- Purpose: joins one foot of a tall equipment arch to the side of a field robot's frame.
- Datum: the frame's outer face, at the lowest of three M6 screws. The screws come from inside, at 0, 32 and 64 mm up, through 3 mm sheet.
- The foot's flat, 14 mm wide, stands 101 mm out. Two M6 bolts pass through it from outside, 48 and 90 mm up.
- A deck covers the first 39 mm outward, its underside 74 mm up.
- Between 84 and 90 mm out, a cover's slot passes over the part: 18 mm wide, open at the bottom, its top 101 up.
- Loads at the foot, 98 mm up: 15 N m in the plane of the bolts with 50 N sideways and 84 N vertical; or, separately, 90 N lengthwise with 55 N m of twist about the outward axis.
- Field dust and dew. Two a year.

The twist governs, not the sideways push. I choose a gusset milled from 12 mm 6061-T6 plate: 80 mm tall at the frame, 58 at the foot, with a top that rises once it is past the deck's edge. Its top stays 2 mm under the deck, and 12 mm of thickness leaves 3 mm each side in the cover's slot.

A window lightens it and leaves chords of about 10 mm. The 55 N m twist pushes the chords apart sideways with about 1 kN each. Over half the 63 mm window that is 31 N m on 10 × 12² / 6 = 240 mm³, or 130 MPa. The lengthwise push brings it to about 150, against a yield of 240. An 8 mm plate would yield.

The M6 threads run 16 mm into each end, drilled in a jig after the outline. All screws then enter square to the faces they clamp, and no separate nuts are needed inside the frame or under the cover.

The model, in build123d:

```python
"""Outrigger. A gusset from the frame's side, under the deck's edge, up to the arch's foot.

x runs outward from the robot's middle and z up from the ground; the brief's datum is at x = 83, y = 0, z = 176.
"""

from build123d import *

PLATE = 3
FOOT_X = 191
FOOT_T = 14
FOOT_BOLTS, ROOT_BOLTS, OUTRIGGER_T = (224, 266), (176, 208, 240), 12  # M6: the arch's two feet grip up to 180 N lengthwise at its top, 90 N each
FRAME_X = 80
FRAME_OUT = FRAME_X + PLATE
DECK_X = 122


def at_x(x):
    """Sketch plane across x; its coordinates are y and z."""
    return Plane.YZ.offset(x)


def at_y(y):
    """Sketch plane across y; its coordinates are x and z, and it faces -y."""
    return Plane.XZ.offset(-y)


def grid(us, vs):
    return [(u, v) for u in us for v in vs]


def bosses(plane, points, diameter, amount, mode=Mode.ADD):
    with BuildSketch(plane) as circles:
        with Locations(*points):
            Circle(diameter / 2)
    extrude(circles.sketch, amount, dir=plane.z_dir, mode=mode)


def holes(plane, points, diameter, amount):
    bosses(plane, points, diameter, amount, Mode.SUBTRACT)


def outline_of(plane, corners):
    """A polygon; a third number at a corner is its radius."""
    with BuildSketch(plane) as outline:
        with BuildLine():
            Polyline([corner[:2] for corner in corners], close=True)
        make_face()
        for u, v, radius in (corner for corner in corners if len(corner) == 3):
            fillet(outline.vertices().sort_by_distance((u, v, 0))[0], radius)
    return outline.sketch


def profile(plane, corners, amount, mode=Mode.ADD):
    extrude(outline_of(plane, corners), amount, dir=plane.z_dir, mode=mode)


end, face = FOOT_X - FOOT_T / 2, at_y(OUTRIGGER_T / 2)
(root_low, root_top), (low, top) = ((bolts[0] - 8, bolts[-1] + 8) for bolts in (ROOT_BOLTS, FOOT_BOLTS))
with BuildPart() as outrigger:
    profile(face, [(FRAME_OUT, root_low), (FRAME_OUT + 14, root_low, 8), (end - 14, low, 8), (end, low), (end, top), (end - 14, top, 8), (DECK_X + 3, root_top, 8),
                   (FRAME_OUT, root_top)], OUTRIGGER_T)
    profile(face, [(FRAME_OUT + 19, root_low + 15, 6.5), (end - 19, low + 9, 6.5), (end - 19, top - 14, 6.5), (DECK_X + 5, root_top - 10, 8), (FRAME_OUT + 19, root_top - 10, 6.5)],
            OUTRIGGER_T, Mode.SUBTRACT)
    holes(at_x(FRAME_OUT), grid([0], ROOT_BOLTS), 6, 16)
    holes(at_x(end), grid([0], FOOT_BOLTS), 6, -16)

result = outrigger.part
```
